Two a year are needed of this floor, which carries a soccer robot's laptop, frame, air parts and boards, about 8 kg, on M4 spacers at (±56, −213), (±200, 44) and (±56, 113) mm from the robot's centre, y forwards. M4 feet stand on it at (±156.5 and ±166.5, 61), (±80, −154.5), (−8 and 72, 43.5), (−63, −62) and (−45, −76), M3 board posts at (±47 ± 31, −113 ± 26), an M3 valve at (122, −78 ± 9) and M3 stops for the laptop at (±172, 83 ± 7) and (±80 ± 7, 108), while the 348 x 40 mm laptop stands between y = 58 and 98 under 30 mm straps at x = ±114. An M4 kicker hinge at (±16, 120 ± 7) pushes up to 275 N along y, 24 mm up, and its lever, 10 mm thick and 20 mm wide, hangs through the floor and swings from 18° back to 45° forward; cables pass at (0, −116), tubes at (42, −68), and the bumpers below end 172 mm from the centre on the two slanting sides.

Everything bolts down flat, so one laser-cut sheet does the work, drilled and tapped afterwards. I take 6061-T6 at 3 mm: the M3 threads for boards, valve and laptop stops get six turns, and the six spacers keep the spans short.

The outline is a hexagon, 421 mm at its widest and 354 mm long, drawn in towards the rear so that it stays inside the bumpers.

A slot 14 mm wide runs from y = 96 to the front edge. It clears the lever by 2 mm on each side, and being open it lets the lever swing forward past the edge.

Cables get a slot of 18 x 62 mm and the tubes one of 20 x 36 mm, both with 6 mm corners so that an edge grommet can follow them. The laptop's straps pass through four slots of 34 x 5 mm, just behind and ahead of it. There is also an 88 x 24 mm window near the rear.

The model, in CadQuery:

```python
"""Deck."""

import cadquery as cq

SHEET, BEND_R = 2, 2
CLEAR = {3: 3.4, 4: 4.5, 5: 5.5, 6: 6.6}
WINDOW_R = 8
ANGLE_HOLE = 7.5
ANGLE_SCREW = 7
ANGLE_PLAY = 0.5
DECK = 3
SPACERS = [(56, -213), (200, 44), (56, 113)]
DECK_REAR, DECK_WIDEST, DECK_FRONT = (65, -222), (211, 41), (158, 132)
DECK_WINDOW_W, DECK_WINDOW_L, DECK_WINDOW_Y = 88, 24, -167
LEAD_SLOT_W, LEAD_SLOT_L, LEAD_SLOT_R, LEAD_SLOT_Y = 18, 62, 6, -116
LEVER_SLOT_W, LEVER_SLOT_Y = 14, 96
TUBE_SLOT, TUBE_SLOT_W, TUBE_SLOT_L = (42, -68), 20, 36
STRAP_SLOT_L, STRAP_SLOT_W = 34, 5
PIVOT_Y = 120
FORK_SCREW = (16, 7)
LAPTOP_W = 348
LAPTOP_T = 40
LAPTOP_Y = 58
LAPTOP_ANGLE_X = 80
LAPTOP_ANGLE_Y = 83
BAR_Y = 44
FOOT_HOLES = (156.5, 166.5)
FOOT_HOLE_Y = 15
SHIELD_EDGE = LAPTOP_W / 2 - 1
SHIELD_Y = LAPTOP_Y + LAPTOP_T + SHEET
STRAP_TOP_X = 114
STRUT_FOOT_HOLE = (80, -154.5)
TANK_D = 80
TANK_Y = -14
WRAP = 0.5
TANK_BRACKET_X = 32
TANK_BRACKET_SCREW = (40, 17)
TANK_BRACKET_Y = TANK_Y + TANK_D / 2 + WRAP
MANIFOLD = (-54, -69)
MANIFOLD_SCREWS = [(-9, 7), (9, -7)]
VALVE = (108, -78)
VALVE_LUG = 14
VALVE_SCREW = 9
PCB_INSET = 4
PCB_SIZE = (70, 60)
REAR_PCB_AT, MAIN_PCB_AT = (-47, -113), (47, -113)


def paired(*points):
    """Each point of the right half, and its image on the left."""
    return [(side * x, y) for x, y in points for side in (1, -1)]


def place(x, y, angle=0):
    return cq.Location(cq.Vector(x, y, 0), cq.Vector(0, 0, 1), angle)


def placed(at, points):
    return [(at * cq.Location(cq.Vector(x, y, 0))).toTuple()[0][:2] for x, y in points]


def slots(width, length, r, points):
    """Cutters for slots with rounded corners."""
    return cq.Workplane("XY").pushPoints(points).rect(width, length).extrude(DECK).edges("|Z").fillet(r)


BEND = BEND_R + SHEET

SIDES = (1, -1)
PCB_HOLES = [(sx * (PCB_SIZE[0] / 2 - PCB_INSET), sy * (PCB_SIZE[1] / 2 - PCB_INSET)) for sx in (-1, 1) for sy in (-1, 1)]
LAPTOP_ANGLES = [
    *[place(s * (SHIELD_EDGE + BEND + ANGLE_PLAY + SHEET), LAPTOP_ANGLE_Y, 90 * s) for s in SIDES],
    *[place(s * LAPTOP_ANGLE_X, SHIELD_Y + ANGLE_PLAY) for s in SIDES],
]
SPACER_HOLES = paired(*SPACERS)
HINGE_BLOCK_HOLES = paired(*[(FORK_SCREW[0], PIVOT_Y + s * FORK_SCREW[1]) for s in SIDES])
ANGLE_HOLES = paired((ANGLE_SCREW, ANGLE_HOLE))
LAPTOP_ANGLE_HOLES = [h for p in LAPTOP_ANGLES for h in placed(p, ANGLE_HOLES)]
HIGH_STANDOFFS = placed(place(*REAR_PCB_AT), PCB_HOLES) + placed(place(*MAIN_PCB_AT), PCB_HOLES)
VALVE_HOLES = [(VALVE[0] + VALVE_LUG, VALVE[1] + s * VALVE_SCREW) for s in SIDES]
MANIFOLD_HOLES = [(MANIFOLD[0] + x, MANIFOLD[1] + y) for x, y in MANIFOLD_SCREWS]
FOOT_BOLTS = [  # through the deck and a sheet foot
    *paired(*[(x, BAR_Y + SHEET + FOOT_HOLE_Y) for x in FOOT_HOLES], STRUT_FOOT_HOLE),
    *placed(place(TANK_BRACKET_X, TANK_BRACKET_Y), paired(TANK_BRACKET_SCREW)),
]

half = [DECK_REAR, DECK_WIDEST, DECK_FRONT]
lever_slot = (
    cq.Workplane("XY")
    .center(0, DECK_FRONT[1])
    .rect(LEVER_SLOT_W, 2 * (DECK_FRONT[1] - LEVER_SLOT_Y))
    .extrude(DECK)
)
deck = (
    cq.Workplane("XY")
    .polyline(half + [(-x, y) for x, y in reversed(half)])
    .close()
    .extrude(DECK)
    .cut(lever_slot)
    .edges("|Z")
    .fillet(2)
    .cut(slots(DECK_WINDOW_W, DECK_WINDOW_L, WINDOW_R, [(0, DECK_WINDOW_Y)]))
    .cut(slots(LEAD_SLOT_W, LEAD_SLOT_L, LEAD_SLOT_R, [(0, LEAD_SLOT_Y)]))
    .cut(slots(TUBE_SLOT_W, TUBE_SLOT_L, LEAD_SLOT_R, [TUBE_SLOT]))
)

strap_slots = paired((STRAP_TOP_X, BAR_Y - STRAP_SLOT_W / 2), (STRAP_TOP_X, SHIELD_Y + STRAP_SLOT_W / 2))
deck = deck.cut(slots(STRAP_SLOT_L, STRAP_SLOT_W, 1.5, strap_slots))  # edges rounded by hand for the straps

deck = (
    deck.faces(">Z")
    .workplane(origin=(0, 0, 0))
    .pushPoints(SPACER_HOLES + HINGE_BLOCK_HOLES + MANIFOLD_HOLES + FOOT_BOLTS)
    .hole(CLEAR[4])
    .faces(">Z")
    .workplane(origin=(0, 0, 0))
    .pushPoints(HIGH_STANDOFFS + VALVE_HOLES + LAPTOP_ANGLE_HOLES)
    .hole(3)  # tapped M3
)

result = deck
```
